Last link of a robot arm, between the final joint and the plate that carries the tool. Distances are from the joint face; angles start at the joint's dowel.

Mates with:
- the joint's sensor ring, Ø88: pilot Ø72, 3 high; eight M3 screws on Ø79 from 22.5°, standing out 5.5; a 3 mm dowel on that circle, standing out 8;
- the tool plate: Ø80 and 7 thick, its outer face at 36, with a Ø66 spigot 3 long. Six M4 screws on Ø73, 12° either side of 90°, 210° and 330°, stand out 9. A 4 mm dowel on that circle at 0° enters 6;
- two M8 x 1 sockets at 45° and 135°, 18 from the joint face, with Ø12 heads.

A Ø64 circuit board and its plugs lie inside. The load is 90 N m of bending and 70 N m of torque at the joint face. IP54; 80 a year.

Everything but the sockets is round about one axis, so the part is turned from 6061-T6 tube and drilled from both ends. It keeps the ring's Ø88, so the joint has no step.

The Ø66 bore takes the tool plate's spigot and leaves the board 1 mm all round. The plate drops into a Ø80.4 recess 7 mm deep and ends flush with the rim. Bending of 90 N m puts 4 × 90 / (8 × 0.079) = 570 N on the most loaded M3, whose thread is 7 mm deep.

A socket cannot seal on a cylinder, so each stands on a milled flat 41.5 mm from the axis, with 8.5 mm of metal for its thread. The sockets lie midway between joint screws. The flats run out through the rim and leave only 1.3 mm beside the recess. That is acceptable, because the tool's load goes through the seat and its screws.

CAD program (CadQuery, mm):

```python
"""Flange housing. Each socket stands on a flat."""

import math
import cadquery as cq

WRIST = 121
J6_FACE = 78
PITCH = {3: 0.5, 4: 0.7, 8: 1}
CLOCKING = 0.2  # round a dowel that only clocks a piece
EDGE = 0.5
SPIGOT = 3

RING = (88, 10, 72)  # torque sensor: outside, thickness, pilot
COUNT = 8  # screws on each circle
RIM = (79, 3, 12)  # sensor to link: circle, thread, length
DOWEL = (3, 16)  # one clocks the sensor on its link: diameter, length

FLANGE_BOSS_H = 7
FLANGE_LENGTH = WRIST - J6_FACE
FLANGE_RIM, FLANGE_BORE = FLANGE_LENGTH - FLANGE_BOSS_H, 66  # of the housing
FLANGE_D = 80
FLANGE_THICK = 7
FLANGE_SCREW = (4, 12)
FLANGE_SEAT, FLANGE_SCREW_R, FLANGE_SCREW_ANGLES = FLANGE_RIM - FLANGE_THICK, 36.5, [90 + 120 * k + 12 * s for k in range(3) for s in (-1, 1)]
FLANGE_DOWEL, FLANGE_DOWEL_AT, FLANGE_DOWEL_DEPTH = (4, 10), (FLANGE_SCREW_R, 0), 6
IO_ANGLES, IO_Z, IO_FLOOR, IO_FLAT_FROM = (45, 135), 18, 41.5, 9


def polar(r, angle):
    return r * math.cos(math.radians(angle)), r * math.sin(math.radians(angle))


def level(z, up=1):
    """A face at height z that looks up or down; x stays x."""
    return cq.Workplane(cq.Plane((0, 0, z), (1, 0, 0), (0, 0, up)))


def radial(r, angle, z):
    """A face that looks away from the Z axis."""
    return cq.Workplane(cq.Plane((*polar(r, angle), z), (0, 0, 1), (*polar(1, angle), 0)))


def tapped(points, m, depth):
    """Threaded holes at the points, each with its core drilled deeper."""
    core = points.circle((m - PITCH[m]) / 2).extrude(-(depth + 3 * PITCH[m]))
    return points.circle(m / 2).extrude(-depth).union(core)


FLANGE_SCREWS = [polar(FLANGE_SCREW_R, angle) for angle in FLANGE_SCREW_ANGLES]

# From the face on J6's torque sensor
outside, pilot = RING[0] / 2, RING[2] / 2
bore, recess = FLANGE_BORE / 2, (FLANGE_D + 0.4) / 2
housing = (
    cq.Workplane("XZ")
    .polyline([
        (outside - EDGE, 0),
        (outside, EDGE),
        (outside, FLANGE_RIM - 2),
        (outside - 2, FLANGE_RIM),
        (recess, FLANGE_RIM),
        (recess, FLANGE_SEAT),
        (bore + 0.3, FLANGE_SEAT),
        (bore, FLANGE_SEAT - 0.3),
        (bore, SPIGOT + 2),
        (pilot, SPIGOT + 2),
        (pilot, EDGE),
        (pilot + EDGE, 0),
    ])
    .close()
    .revolve(360, (0, 0), (0, 1))
)

for a in IO_ANGLES:
    housing = housing.cut(radial(IO_FLOOR, a, IO_FLAT_FROM).box(FLANGE_RIM, FLANGE_D, 5, centered=(False, True, False)))

# For the screws and the dowel of the torque sensor
circle, m, length = RIM
joint = level(0, -1)
housing = housing.cut(
    tapped(joint.polarArray(circle / 2, 180 / COUNT, 360, COUNT), m, round(length - RING[1] + m + 0.5 + 2.5 * PITCH[m]))
)
housing = housing.cut(joint.center(circle / 2, 0).circle((DOWEL[0] + CLOCKING) / 2).extrude(-(DOWEL[1] / 2 + 1)))

# For the tool's flange
seat = level(FLANGE_SEAT)
housing = housing.cut(tapped(seat.pushPoints(FLANGE_SCREWS), FLANGE_SCREW[0], 10))
housing = housing.cut(seat.center(*FLANGE_DOWEL_AT).circle(FLANGE_DOWEL[0] / 2).extrude(-FLANGE_DOWEL_DEPTH))

# Sockets
for a in IO_ANGLES:
    housing = housing.cut(radial(IO_FLOOR, a, IO_Z).circle(8 / 2).extrude(-(IO_FLOOR - FLANGE_BORE / 2 + 1)))

result = housing
```
